A pallet truck rolls on one load wheel under each fork tip, and this part is the body of that wheel. It turns on two 6204 ball bearings (20 × 47 × 14 mm) whose outer faces are 93 mm apart; a 65 mm spacer, 25 mm in outside diameter, separates their inner rings. A polyurethane tread is bonded round the part, finishes at 74 mm diameter and needs at least 6 mm of thickness. The wheel runs between arm faces 96.4 mm apart. It carries up to 6 kN at walking pace on dry concrete, with knocks at floor joints. The maker needs 600 a year.

With two bearings sharing 6 kN, each seat carries 3 kN, so the wheel needs a stiff, round body more than a strong one. I turn it from thick C45 tube, which leaves little to bore away.

The outside is 60 mm, giving the tread 7 mm. The length is 93 mm, so the bearings sit flush with the ends. Each seat is 14 mm deep and 46.98 mm across, a 0.02 mm press fit that stops the outer ring creeping as the wheel turns. The wall there is 6.5 mm.

Between the seats the bore narrows to 42 mm. The two shoulders are 65 mm apart, the same as the inner spacer, so pressing the bearings home does not load them against each other. The 42 mm bore also clears the 25 mm spacer. Chamfers of 0.5 mm lead the bearings in. The steel is blackened before the tread goes on. The outside is then grit-blasted bare, with the bore plugged, and primed, because polyurethane does not hold on an oiled black finish.

CAD program (CadQuery, mm):

```python
"""Roller core."""

import cadquery as cq

SNUG = 0.02
LEAD_IN = 0.5
ROLLER_W = 93
ROLLER_CORE_D = 60

half = ROLLER_W / 2

part = (
    cq.Workplane("XY", origin=(0, 0, -half))
    .circle(ROLLER_CORE_D / 2)
    .circle((47 - SNUG) / 2)
    .extrude(ROLLER_W)
    .faces("|Z")
    .edges()
    .chamfer(LEAD_IN)
)
inner = (
    cq.Workplane("XY", origin=(0, 0, 14 - half))
    .circle(48 / 2)
    .circle(42 / 2)
    .extrude(ROLLER_W - 2 * 14)
)

result = part.union(inner)
```
